Between a robot's white body and its screen lid we need a black cap. Heights are from the floor, plan from the centre, front at −y.

The body's edge lies at 805, an oval of 315 × 368 mm with a flat ledge inside it, some 40 mm wide at the sides, and the cap continues its rounded shoulder. At the front this edge is interrupted over 261 mm, its corners rounded to 14 mm. There the cap must come down to a glowing arc whose top is at 793 and whose wall, about 2 mm thick there, has its face at y −195. A drink spilt on top must run off outside that wall, as a circuit board lies behind it.

The lid rests on the cap at 809 and is screwed to the frame below, so it holds the cap down and passes on the push of a hand. Its screen tray, 170.5 × 105.5 mm at y −33, reaches 0.6 mm below that seat, and two 17 mm screw cups at (±34, 52) pass through and stand on the frame at 794. 2,000 a year.

The cap is a thin, visible, doubly curved skin, so it is moulded in black PC, with a 2.5 mm wall that takes a hand's push between lid and body edge.

Its top is flat at 809, to give the lid an even seat. Round the sides and rear the rim ends at 805.1, a hairline above the body, and is only 4 mm high. At the front it drops as a brow to 793.1 and stands over the arc's wall from end to end. Spilt liquid follows the brow's outer face and leaves over the front of the arc, away from the board.

The opening for the tray is 171 × 106 mm, a quarter of a millimetre clear on each side, and the screw cups pass through 18 mm holes. These close fits also locate the cap, though the tray stands only 0.6 mm deep in its opening. Held under the lid, it has no screws or clips of its own and lifts off once the lid is away.

The lid's cups stand on the frame and leave 4 mm between lid and body for a rim of 3.9 mm, so by itself the cap would be loose and could rattle. Four pads of soft self-adhesive foam, 12 × 20 mm and 3 mm thick, therefore stick under its flat top at (±135, −35) and (±40, 135), where they miss the screws sunk in the body's ledge. Squeezed to 1.5 mm on that ledge, they press the cap up against the lid.

The brow has 0.3 mm at each end in the body's 261 mm gap. Mouldings of this width vary by about 0.3 mm either way, so a wide cap and a narrow gap take up 0.6 mm, just what the two ends leave; with the rim's 0.1 mm, some caps would jam. The brow still covers the arc's wall.

CAD program (CadQuery, mm):

```python
"""Top cover. Black ring and brow."""

import math
import cadquery as cq

WALL = 3
THIN_WALL = 2.5
BOND = 0.1
END_GAP = 0.3  # between each end of the brow and the body, for both mouldings' variation
BODY_Z, BODY_TOP, SHOULDER_Z, SHOULDER = 274, 805, 757, (32, 54)
BODY_LOW, BODY_HIGH = (187, 229, 2.8), (176, 204, 2.55)
U_HALF, U_Z, U_FLARE, U_DRAFT = 125, 445, 14, 0.9
LIGHT_Z = 781
LIGHT_H = 12
COVER_TOP = 809
LID_TOP = 817
BEZEL = (165, 100, 6)
SCREEN_Y = -33
LABEL_Y = 52
WELL_D = 16
LID_SCREWS = [(s * 34, LABEL_Y) for s in (-1, 1)]


def lean(height, angle):
    return abs(height) * math.tan(math.radians(angle))


def plan(z, size, inset=0):
    """The rounded oblong that all shells follow."""
    a, b, full = size
    points = []
    for k in range(32):
        s, c = math.sin(k * math.pi / 16), math.cos(k * math.pi / 16)
        reach = (abs(s) ** full + abs(c) ** full) ** (-1 / full)
        points.append(cq.Vector(-(a - inset) * reach * s, (b - inset) * reach * c, z))
    edge = cq.Edge.makeSpline(points, periodic=True, parameters=list(range(33)))
    return cq.Wire.assembleEdges([edge])


def blend(low, high, share):
    return tuple(p + (q - p) * share for p, q in zip(low, high))


def body_plan(z):
    return blend(BODY_LOW, BODY_HIGH, (z - BODY_Z) / (SHOULDER_Z - BODY_Z))


def body_skin(wall=0):
    """The body's shoulder, which rounds over up to the top, wall inside the skin."""
    wide, high = SHOULDER[0] - wall, SHOULDER[1] - wall
    last = math.asin((COVER_TOP - wall - SHOULDER_Z) / high)
    rows = [
        (SHOULDER_Z + high * math.sin(last * k / 5), SHOULDER[0] - wide * math.cos(last * k / 5))
        for k in range(6)
    ]
    wires = [plan(z, body_plan(z), inset) for z, inset in rows]
    return cq.Workplane(obj=cq.Solid.makeLoft(wires))


def u_cut(gap, end_gap):
    """The U-shaped opening in the body's front, which interrupts its edge, made smaller by the gaps; its top corners flare into the shell's upper edge."""
    low = U_HALF - end_gap
    high = low + lean(BODY_TOP - U_Z, U_DRAFT)
    top = BODY_TOP + gap
    side = [(low, U_Z + gap), (high, top), (200, top), (200, LID_TOP)]
    return (
        cq.Workplane("XZ", origin=(0, -50, 0))
        .polyline(side + [(-x, z) for x, z in side[::-1]])
        .close()
        .extrude(210)
        .edges("|Y")
        .filter(lambda e: abs(abs(e.Center().x) - high) < 0.01)
        .fillet(U_FLARE + gap)
    )


def above_shell(gap, end_gap):
    """All that lies above the white shell's upper edge, or in its U, with a gap of its own at the U's sides."""
    rear = (
        cq.Workplane("XY")
        .box(400, 310, LID_TOP - BODY_TOP - gap, centered=False)
        .translate((-200, -50, BODY_TOP + gap))
    )
    return u_cut(gap, end_gap).union(rear)


def screen_opening():
    return (
        cq.Workplane("XY", origin=(0, SCREEN_Y, COVER_TOP - WALL))
        .rect(BEZEL[0] + 2 * WALL, BEZEL[1] + 2 * WALL)
        .extrude(2 * WALL)
        .edges("|Z")
        .fillet(4 + WALL)
    )


def screw_openings():
    return (
        cq.Workplane("XY", origin=(0, 0, COVER_TOP - WALL))
        .pushPoints(LID_SCREWS)
        .circle(WELL_D / 2 + 1)
        .extrude(2 * WALL)
    )


above_light = (
    cq.Workplane("XY", origin=(0, 0, LIGHT_Z + LIGHT_H + BOND))
    .rect(500, 600)
    .extrude(40)
)

# Four foam pads, stuck under the flat top, press the cap up against the lid.
cover = (
    body_skin()
    .cut(body_skin(THIN_WALL))
    .intersect(above_light)
    .intersect(above_shell(BOND, END_GAP))
    .cut(screen_opening())
    .cut(screw_openings())
)

result = cover
```
